Design the contact that stands on the gate track of a silicon thyristor wafer, a ring of 58 mm mean diameter, and carries 1,000 A out of it for about 1 µs at each turn-off. A copper collar, 56 mm in bore and 64.8 mm outside, lies 5.01 mm above the wafer and presses the part down with about 310 N, from a spring deflected by only 0.4 mm. A silicone ring of 60.2 mm bore, standing 2 mm above the wafer, centres the part, and a PTFE sleeve inside it measures 55.2 mm across and grows by 0.7 mm when hot; the space is filled with nitrogen, temperature swings by 80 K, and the yearly need is 3,000.

The contact is only pressed on, so it must touch all round and rub the wafer little as temperature changes. Kovar expands only about 3e-6/K more than silicon. A copper ring would slide by about 29 mm x 14e-6/K x 80 K = 0.03 mm at the land.

It is turned from tube, since the wall is only 2 mm. The 60 mm outside has 0.1 mm of play per side in the silicone, and the 56 mm bore still clears the hot sleeve at 55.9 mm.

At the wafer end, equal 0.75 mm bevels leave a land 0.5 mm wide, centred on 58 mm. The force there gives 310 N / (π x 58 x 0.5 mm²) = 3.4 MPa, four times what the full wall would give.

Both faces are lapped to hold the 5.01 mm height: an error of 0.1 mm would change the spring's deflection by a quarter. Nickel plating keeps the contact faces from oxidising.

CAD program (CadQuery, mm):

```python
"""Gate ring."""

import cadquery as cq

CELL_H = 26
POLE_HEAD = 2
STEM_D = 52
ANODE_H = 11
WAFER_T = 0.54
ANODE_DISC_T = 2.4
CONTACT_D = 60  # anode disc and gate ring
PLAY = 0.2  # on the diameter, between pieces that centre each other
SLEEVE_WALL, SLEEVE_SWELL = 1.5, 0.8  # hot PTFE grows by 0.7 across
GATE_LAND = 0.5
SHEET = 0.4
GATE_T = 0.5
BRAZE = 0.05  # foil in each joint
GATE_INSULATOR_H = 3.5
Z_CATHODE_FLANGE = CELL_H - POLE_HEAD
Z_DIAPHRAGM = Z_CATHODE_FLANGE - BRAZE
Z_GATE_INSULATOR = Z_DIAPHRAGM - SHEET - BRAZE - GATE_INSULATOR_H
Z_GATE = Z_GATE_INSULATOR - BRAZE - GATE_T
Z_WAFER = ANODE_H + ANODE_DISC_T
Z_CATHODE_DISC = Z_WAFER + WAFER_T
Z_COLLAR = Z_GATE - GATE_T
STEM_HOLE_D = STEM_D + PLAY
SLEEVE_D = STEM_HOLE_D + 2 * SLEEVE_WALL
GATE_BORE = SLEEVE_D + SLEEVE_SWELL
GATE_RING_H = Z_COLLAR - Z_CATHODE_DISC
GATE_BEVEL = (CONTACT_D - GATE_BORE) / 4 - GATE_LAND / 2


result = (
    cq.Workplane("XY")
    .circle(CONTACT_D / 2)
    .circle(GATE_BORE / 2)
    .extrude(GATE_RING_H)
    .faces("<Z")
    .edges()
    .chamfer(GATE_BEVEL)
)
```
